- Closes the gap under the rear of a grinder's saddle against abrasive dust, while the saddle moves 155 mm.
- Datum: the base's deck, and the right-hand end of the saddle's rear face, seen by the operator.
- That face is 160.5 mm wide and its top is 56 mm above the deck. M4 threads lie 47 mm up, at 15.5, 80.5 and 145.5 mm. A steel strip clamps the apron there, down to 40 mm above the deck.
- With the saddle fully back, the face is 88 mm behind the end of the ways. These stand 17 mm above the deck, and their dovetail 35 mm. Over the last 67 mm forward the apron must climb onto them, and it must come back without catching.
- Room behind the face, saddle fully back: 8 mm at the threads, 16 mm at the deck, where a tray stands.
- Way oil. 300 a year.

A rigid cover would strike the end of the ways, so this one is a flap that folds. It is moulded from NBR, 2 mm thick, which bends easily and stands way oil.

It covers the saddle's full 160.5 mm and hangs to 0.5 mm above the deck: close enough to keep most of the dust out, without rubbing, though fine grit can still pass.

The lower end is turned to the rear in a toe, with a 9 mm inside radius. The rubber is vulcanised in this shape, in a heated mould: a toe bent from cured sheet would spring back. When the saddle comes forward, the ways push the flap up until it trails behind, almost level. The toe then points upward. On the way back it leads like the tip of a ski, where a straight edge would dig in and roll under.

The toe reaches 12 mm behind the saddle, inside the 16 mm before the tray. Three 4.5 mm holes match the saddle's threads.

The model, in build123d:

```python
"""Apron. Rubber flap behind the saddle; z = 0 is its row of screws, 47 mm above the deck.
x = 0 is the saddle's rear face, and y = -101.5 is that face's right-hand end."""

from build123d import *

X = Vector(1, 0, 0)
Y = Vector(0, 1, 0)
CUT = Mode.SUBTRACT
CLEARANCE = {2.5: 2.9, 3: 3.4, 4: 4.5, 5: 5.5, 6: 6.6, 8: 9, 10: 11, 12: 13}
BASE_H = 84
SADDLE_Y = (-101.5, 101.5)
SADDLE_STEP = (27, 59)  # a cut-away corner of the saddle; the rear face ends at y = 59, and the first value is not used here
APRON_T, APRON_BEND, APRON_SCREW_Z, APRON_SCREW_Y = 2, 9, 131, (-86, -21, 44)
KEEPER_H = 14


def length(span):
    return span[1] - span[0]


def aim(at, way, across=None):
    """A place whose z points along way, and whose x along across."""
    return Plane(Vector(at), x_dir=across, z_dir=way).location


def boss(d, places, way, height, mode=Mode.ADD):
    with Locations(*[aim(at, way) for at in places]):
        Cylinder(d / 2, height, align=(Align.CENTER, Align.CENTER, Align.MIN), mode=mode)


def drill(d, places, way, depth):
    boss(d, places, way, depth, CUT)


def outline(points, plane=Plane.XY):
    """A face through the corners; a third number rounds that corner."""
    with BuildSketch(plane) as sketch:
        with BuildLine():
            Polyline(*[point[:2] for point in points], close=True)
        make_face()
        for u, v, radius in (point for point in points if any(point[2:])):
            fillet(sketch.vertices().sort_by_distance((u, v, 0))[0], radius)
    return sketch.sketch


def prism(points, way, span, mode=Mode.ADD):
    """A section run along an axis: (y, z) along X, (x, z) along Y, (x, y) along Z."""
    plane = Plane.YZ.offset(span[0]) if way == X else Plane.XZ.offset(-span[0]) if way == Y else Plane.XY.offset(span[0])
    extrude(outline(points, plane), length(span), dir=way, mode=mode)


top, low = KEEPER_H / 2, BASE_H + 0.5 - APRON_SCREW_Z
toe = APRON_BEND + APRON_T + 1
with BuildPart() as apron:
    prism([(0, top), (0, low, APRON_BEND + APRON_T), (toe, low), (toe, low + APRON_T), (APRON_T, low + APRON_T, APRON_BEND), (APRON_T, top)], Y, (SADDLE_Y[0], SADDLE_STEP[1]))
    drill(CLEARANCE[4], [(0, y, 0) for y in APRON_SCREW_Y], X, APRON_T)

result = apron.part
```
